In a satellite's release gear, a taut 0.3 mm polyethylene line is melted by a chip resistor. The line must press on that resistor, so something has to hold it down just before it gets there. Heights count from the circuit board's face, distances along the line from this part.

1. The line arrives from an edge 11 mm away, with its middle 3.25 mm high.
2. It leaves to the edge of a resistor 6.7 mm away, whose top is 0.6 mm high.
3. Hold the line below that top, and let it slide freely.
4. Line tension is up to 7 N.
5. The board can have copper lands on either side of the line.
6. It works a few times on the ground and once in vacuum, after years of standing load. One piece is needed a year.

The line bends down to this part and up again, so it lifts it with 7 x (3.0 / 11 + 0.5 / 6.7) = 2.4 N. That is little enough for a piece of wire soldered to the board.

I bend 0.8 mm phosphor bronze into a hump 6 mm long. It takes solder well, and a round wire has no edge to chafe the line. Four bends of 30 degrees at a 1.5 mm radius raise the middle by 0.4 mm. The line passes beneath with 0.1 mm to spare, and the bridge's underside lies 0.2 mm below the resistor's top, so the line has to press on it.

Each end has a straight foot of 1.2 mm for its land. Over the 3.6 mm between the feet, 2.4 N bends the wire to about 43 MPa, which it can hold for years.

CAD program (CadQuery, mm):

```python
"""Line bridge. A hump of wire along x, with a foot to solder at each end."""

import math
import cadquery as cq

BRIDGE_WIRE, BRIDGE_R, BRIDGE_BEND, BRIDGE_FOOT, BRIDGE_TOP = 0.8, 1.5, 30, 1.2, 0.6    # it holds the line 0.2 below the resistors' tops
BRIDGE_HALF = BRIDGE_FOOT + 2 * BRIDGE_R * math.sin(math.radians(BRIDGE_BEND)) + BRIDGE_TOP / 2

# run and rise of one bend
run = BRIDGE_R * math.sin(math.radians(BRIDGE_BEND))
rise = BRIDGE_R * (1 - math.cos(math.radians(BRIDGE_BEND)))

path = (
    cq.Workplane("XZ")
    .moveTo(-BRIDGE_HALF, BRIDGE_WIRE / 2)
    .hLine(BRIDGE_FOOT)
    .tangentArcPoint((run, rise))
    .tangentArcPoint((run, rise))
    .hLine(BRIDGE_TOP)
    .tangentArcPoint((run, -rise))
    .tangentArcPoint((run, -rise))
    .hLine(BRIDGE_FOOT)
    .wire()
)

bridge = (
    cq.Workplane("YZ", origin=(-BRIDGE_HALF, 0, BRIDGE_WIRE / 2))
    .circle(BRIDGE_WIRE / 2)
    .sweep(path)
)

result = bridge
```
